Each side wall of a circuit breaker's drive box has a 36 mm hole for a hoist's hook; behind it the hook's tip needs room, and fingers must be kept from the drive and the control board, with no gap that lets a 12 mm test finger through. Measured from the inner corner where side wall, roof and back wall meet, the hole's axis lies 27 mm forward and 33.5 mm down, and on the left the board's upper edge is 67.5 mm down; the right corner mirrors the left. The side wall itself carries the hook's pull of 150 x 9.81/2 = 740 N, so only knocks from the hook reach this part, of which 4,000 are needed a year.

Roof, back wall and side wall already close three sides of the room behind the hole. The pocket therefore has only three faces: a back of 56 x 56 mm and two walls 40 mm deep. As it bears none of the weight, 2 mm mild steel S235 will do, laser-cut, bent twice, welded in and powder-coated with the frame.

Inside, it leaves 54 x 54 mm and a depth of 38 mm. The hole's edge reaches 45 mm forward and 51.5 mm down, so all of it opens into the pocket. The board stays 11.5 mm below.

Both walls are alike, so the same piece, turned over, fits the left and the right corner. Where the two bends would run into each other, the blank has a 5 mm square notch. The gap that it leaves is far too small for a 12 mm finger.

The part in build123d (millimetres):

```python
"""Hook pocket. It takes the lifting hook, and keeps fingers from the drive and the board.

The origin is the corner that the notch cuts off the back: 56 mm forward and 56 mm down from the brief's corner, and 40 mm in from the side wall, to which z points.
"""

from math import atan2, cos, degrees, radians, sin
from build123d import *

O = (0, 0)


def polar(centre, radius, angle):
    return (centre[0] + radius * cos(radians(angle)), centre[1] + radius * sin(radians(angle)))


def heading(a, b):
    return degrees(atan2(b[1] - a[1], b[0] - a[0]))


POCKET, POCKET_DEPTH, POCKET_T = 56, 40, 2


def outline(*corners, plane=Plane.XY):
    """A closed outline; a third number rounds that corner."""
    points = [c[:2] for c in corners]
    area = sum(a[0] * b[1] - b[0] * a[1] for a, b in zip(points, points[1:] + points[:1]))
    with BuildSketch() as sketch:
        Polygon(*(points if area > 0 else points[::-1]), align=None)
        for u, v, radius in (c for c in corners if len(c) == 3):
            fillet(sketch.vertices().sort_by_distance((u, v, 0))[0], radius)
    return plane * sketch.sketch


def folded(line, t, radius, plane=Plane.XY):
    """Section of bent sheet; the metal lies to the left of the line."""
    ways = [heading(a, b) for a, b in zip(line, line[1:])]
    near, far = [line[0]], [polar(line[0], t, ways[0] + 90)]
    for corner, before, after in zip(line[1:], ways, ways[1:]):
        turn = (after - before + 180) % 360 - 180
        near.append((*corner, radius + t * (turn > 0)))
        far.append((*polar(corner, t / cos(radians(turn / 2)), before + turn / 2 + 90), radius + t * (turn < 0)))
    return outline(*near, line[-1], polar(line[-1], t, ways[-1] + 90), *far[::-1], plane=plane)


line, relief = [(0, POCKET_DEPTH), O, (POCKET, 0)], 2 * POCKET_T + 1
with BuildPart() as pocket:
    extrude(folded(line, POCKET_T, POCKET_T, Plane.XZ.offset(-POCKET)), POCKET - relief)
    extrude(folded(line, POCKET_T, POCKET_T, Plane.YZ.offset(relief)), POCKET - relief)

result = pocket.part
```
